Grip surface for the thumb of a prosthetic hand. The thumb presses objects against the fingertips, or against the side of the index finger to hold a key.

It covers a rigid plastic core. Lengths are from the thumb's hinge:
- The core starts at 35 mm behind a step 1.1 mm high, where it is 13.8 mm wide and 19.5 mm high. It narrows to about 12 by 12 mm at 74 mm and ends in a dome at 81 mm.
- The surface should be flush with the body at the step.
- Pinched objects meet it at 79 mm; keys and handles lie anywhere along the side that faces the palm.
- Pinch force is about 5 N, up to 500 times a day, with wet or greasy hands.
- It must not creep round or slide off.
- Annual need: 150, from a low-cost tool.

The step fixes the thickness at 1.1 mm, so this is a thin sock, pressed in nitrile rubber and bonded over its whole inside. The bond and the core's oval section keep it from creeping round.

For wet keys and handles I want edges that break the film of water. Ten grooves cross the palm's side, 3 mm apart, from 38 to 66 mm. Each is 1.2 mm wide and 0.45 mm deep, which leaves 0.65 mm of rubber under it; deeper ones would soon tear through. The grooves stop partway up the sides, so the thumb's back stays plain.

From 66 mm to the end the surface is smooth. Small things are pinched there, and a full face holds them better than ribs would.

The sock strips off its mould core through the open end. The core is a hair wider near 67 mm than at 56, and the rubber stretches over that.

The part in FreeCAD (millimetres):

```python
"""Thumb tip."""

import math
import FreeCAD as App
import Part
from FreeCAD import Vector

THUMB_BODY = [(3, 8.4, -4.2, 18.5, 2.7, 4.5, 0), (14, 8.4, -4.2, 19.1, 2.7, 4.5, 0), (27, 8.2, -4.2, 18.8, 2.6, 3.4, 0), (35, 8, -3, 18.7, 2.55, 3, 0)]
THUMB_TIP = [THUMB_BODY[-1], (45, 7.7, -0.6, 18.6, 2.5, 2.6, 0), (56, 7.4, 0.2, 18.6, 2.4, 2.5, 0), (67, 7.5, 0.6, 18, 2.4, 2.4, 0), (74, 7.2, 2.6, 17, 2.3, 2.5, 0), (82, 5.8, 6.8, 15.4, 2.2, 2.4, 0)]


def polar(r, angle, centre=(0, 0)):
    return centre[0] + r * math.cos(math.radians(angle)), centre[1] + r * math.sin(math.radians(angle))


def eased(rows, x):
    """The row at x, on curves that pass through the given rows and never overshoot them."""
    k = min(max(sum(r[0] <= x for r in rows) - 1, 0), len(rows) - 2)
    rate = lambda i: [(v - u) / (rows[i + 1][0] - rows[i][0]) for u, v in zip(rows[i], rows[i + 1])]
    slope = lambda i: [2 * p * q / (p + q) if p * q > 0 else 0 for p, q in zip(rate(max(i - 1, 0)), rate(min(i, len(rows) - 2)))]
    h = rows[k + 1][0] - rows[k][0]
    t = min(max((x - rows[k][0]) / h, 0), 1)
    return [(1 + 2 * t) * (1 - t) ** 2 * a + t * (1 - t) ** 2 * h * p + t * t * (3 - 2 * t) * b + t * t * (t - 1) * h * q for a, b, p, q in zip(rows[k], rows[k + 1], slope(k), slope(k + 1))][1:]


def closed_curve(points):
    curve = Part.BSplineCurve()
    curve.interpolate(Points=[Vector(*p) for p in points], PeriodicFlag=True, Parameters=[float(k) for k in range(len(points) + 1)])
    return Part.Wire([curve.toShape()])


def limb(rows, wall=0.0, dome=0.0, start=None, end=None, tip=0.2, seam=-90):
    """A smooth solid along x through the rows, or the room inside its wall. dome rounds the far end over that length, down to the share tip."""
    x0, x1 = rows[0][0] if start is None else start, rows[-1][0] - dome if end is None else end
    count = max(round((x1 - x0) / 2.5), 3)
    stations = [(x0 + (x1 - x0) * k / count, 1) for k in range(count + 1)]
    if dome:
        stations += [(x1 + (dome - wall) * math.sin(math.radians(a)), tip + (1 - tip) * math.cos(math.radians(a))) for a in (25, 45, 62, 76, 86)]
    sections = []
    for x, share in stations:
        half, z0, z1, above, below, y = eased(rows, x)
        points = []
        for k in range(24):
            c, s = polar(1, seam + 15 * k)
            n = above if s > 0 else below
            r = share * (abs(c) ** n + abs(s) ** n) ** (-1 / n)
            points.append((x, y + (half - wall) * r * c, (z0 + z1) / 2 + ((z1 - z0) / 2 - wall) * r * s))
        sections.append(closed_curve(points))
    return Part.makeLoft(sections, True, False, False, 8)


THUMB_SKIN, THUMB_DOME = 1.1, 6.5  # of rubber over the thumb's end
THUMB_RIBS = (52, 3, 10)  # middle, pitch, count; the end is smooth


def thumb_end():
    return limb(THUMB_TIP, THUMB_SKIN, dome=THUMB_DOME)


def thumb_skin():
    middle, pitch, count = THUMB_RIBS
    first = middle - pitch * (count - 1) / 2
    boxes = [Part.makeBox(1.2, 20, 16, Vector(first + pitch * k - 0.6, -10, -6)) for k in range(count)]
    grooves = Part.makeCompound(boxes).cut(limb(THUMB_TIP, 0.45, dome=THUMB_DOME, seam=90))
    return limb(THUMB_TIP, dome=THUMB_DOME, seam=90).cut(grooves)


skin = thumb_skin()
tip = skin.cut(thumb_end())

result = tip
Part.show(result)
```
